- One of two splayed legs under a hand-operated sheet metal folder; one design should serve both sides.
- Heights are from the floor, x outward from the machine's middle.
- Lower end: stands on a level foot, 80 mm wide with 70 mm of it flat, at x 905 and 45 mm height.
- Upper end: enters a socket, 52 mm square inside with 4 mm corners, that leans 31 degrees toward the middle. Its mouth is at x 621 and 518 mm height. It ends at the bed's level underside, at 794.5 mm.
- An M12 bolt presses on the leg's rear side at 540 mm height.
- Each leg carries half of 335 kg, machine and sheet, or 1,640 N. The floor may give no grip sideways.
- Folding the thickest sheet bends it rearward with about 300 N m at the socket's mouth.
- Damp containers; 600 a year.

Because the leg is splayed, its load bends it. If the floor gives no grip, 1,640 N × 284 mm = 466 N m arrives at the socket's mouth, and folding adds 300 N m in the other direction. A square tube of 50 × 50 × 4 mm has a section modulus of about 9,700 mm³, so the two together give about 79 MPa. S235 carries that easily.

The tube is sawn from stock, with both cuts at 31 degrees and parallel. The lower end then lies flat on the foot, over 58 × 50 mm, inside its flat width. The upper end lies flat against the bed, 874 mm further along the leg, so the bed's weight goes straight into the leg and doesn't hang on the clamp bolt.

At 50 mm outside it slides into the socket with 2 mm to spare, and its 7 mm corners clear the socket's 4 mm ones.

There is no hole, as the bolt only presses on the wall. Without a hole the leg has no hand, and turned half round it fits the other side.

The model, in FreeCAD:

```python
"""Leg, drawn lying along x: x = 0 is the middle of its lower end, and its +z side faces the machine's middle."""

from math import cos, radians, tan

import FreeCAD as App
import Part
from FreeCAD import Vector

AXIS_Z = 966
TABLE_H = -1.5  # top of the bed's table, measured from the bend line, which is AXIS_Z above the floor
BED_TUBE = (80, 80, 5, 8)
LEG_TUBE = (50, 50, 4, 7)
FOOT_TUBE = (80, 40, 3, 5)
STRIP_T = 10
BED_TOP_H = TABLE_H - STRIP_T
BED_BOTTOM_H = BED_TOP_H - 2 * BED_TUBE[1]
BED_BOTTOM_Z = AXIS_Z + BED_BOTTOM_H
LEG_ANGLE = 31
PAD_T = 5
FOOT_TOP = PAD_T + FOOT_TUBE[1]
LEG_LENGTH = (BED_BOTTOM_Z - FOOT_TOP) / cos(radians(LEG_ANGLE))


def rounded_bar(width, height, radius, start, length):
    """A solid bar along x with rounded long edges."""
    bar = Part.makeBox(length, width, height, Vector(start, -width / 2, -height / 2))
    long_edges = [e for e in bar.Edges if e.BoundBox.XLength > length / 2]
    return bar.makeFillet(radius, long_edges)


def sawn(width, height, wall, radius, length, bevel):
    """Box section along x from 0 to length; both saw cuts have the same bevel."""
    spare = 100
    outer = rounded_bar(width, height, radius, -spare, length + 2 * spare)
    inner = rounded_bar(width - 2 * wall, height - 2 * wall, radius - wall, -spare, length + 2 * spare)
    stock = outer.cut(inner)

    # the room between the two saw cuts
    z = height
    dx = z * tan(radians(bevel))
    profile = Part.makePolygon([
        Vector(-dx, -width, -z),
        Vector(length - dx, -width, -z),
        Vector(length + dx, -width, z),
        Vector(dx, -width, z),
        Vector(-dx, -width, -z),
    ])
    between = Part.Face(profile).extrude(Vector(0, 2 * width, 0))
    return stock.common(between)


result = sawn(*LEG_TUBE, LEG_LENGTH, LEG_ANGLE)
Part.show(result)
```
